The rear housing of a mobile robot needs its left side wall. Sizes run forward from the housing's rear face and up from the floor. A bent hood meets the wall along its outline: up the rear face from 50 to 435 mm, sloping to 490 mm high at 190 mm forward, then level to the frame's side plate at 410 mm. The hood's outside bends have a 12.8 mm radius.

A 9.5 mm cross bulkhead, its rear face 110 mm forward, ends on the wall's inner face, 670 mm from the machine's centreline, and brings in up to 6 kN upward from the rear axle. The wheel gearbox passes through, centred 230 mm forward and 203 mm up. Its flange is 200 mm square, and rocks ±1.5° about the machine's centreline. People walk past the outside. Four a year.

This wall is also a bracket: it carries the axle's load forward past a large hole. I cut it from 9.5 mm S355 plate and weld it to the hood, the cross bulkhead and the frame's side plate.

The opening is 216 × 246 mm with 20 mm corners. At this distance from the centreline, 1.5° moves the flange about 18 mm up or down, so it gets 23 mm above and below, but only 8 mm at each side. It starts 2.5 mm ahead of the cross bulkhead, too little for a fillet weld, so along the opening the bulkhead is welded from behind only.

Above the opening at least 144 mm of plate remains. If that strip alone carried 6 kN to the front edge of the hole, where it is 164 mm deep, it would see 6,000 × 223 / 42,700 = 31 MPa. The 30 mm strip below can be ignored.

The outline follows the hood, bends included. Its outer edge is rounded to 6 mm along the rear and top, where people brush past.

The model, in CadQuery:

```python
"""Left hood cheek, the mirror image of the right one: forward from the rear face is -x, y is up from the floor, z outward from the inner face."""

import cadquery as cq

T5 = 4.76
T10 = 9.53
WHEEL_R = 203
REAR_X = 230
LOW = 50
REAR_WALL_X = 410
HOOD_EAVE, HOOD_TOP, HOOD_KNEE, HOOD_BEND, HOOD_BLEND = 435, 490, 190, 8, 6
WHEEL_GEAR_FLANGE = 200


def hood_line():
    return [(REAR_WALL_X, HOOD_TOP), (HOOD_KNEE, HOOD_TOP), (0, HOOD_EAVE), (0, LOW)]


def on_hood_line(edge):
    return edge.Center().x < REAR_WALL_X - 1 and edge.Center().y > LOW + 1


def make_right_hood_cheek():
    opening = (
        cq.Workplane("XY", origin=(REAR_X, WHEEL_R, 0))
        .rect(WHEEL_GEAR_FLANGE + 16, WHEEL_GEAR_FLANGE + 46)
        .extrude(T10)
        .edges("|Z")
        .fillet(20)
    )
    return (
        cq.Workplane("XY")
        .polyline([*hood_line(), (REAR_WALL_X, LOW)])
        .close()
        .extrude(T10)
        .edges("|Z")
        .filter(on_hood_line)
        .fillet(HOOD_BEND + T5)
        .faces(">Z")
        .edges()
        .filter(on_hood_line)
        .fillet(HOOD_BLEND)
        .cut(opening)
    )


def make_left_hood_cheek():
    return make_right_hood_cheek().mirror("YZ")


result = make_left_hood_cheek()
```
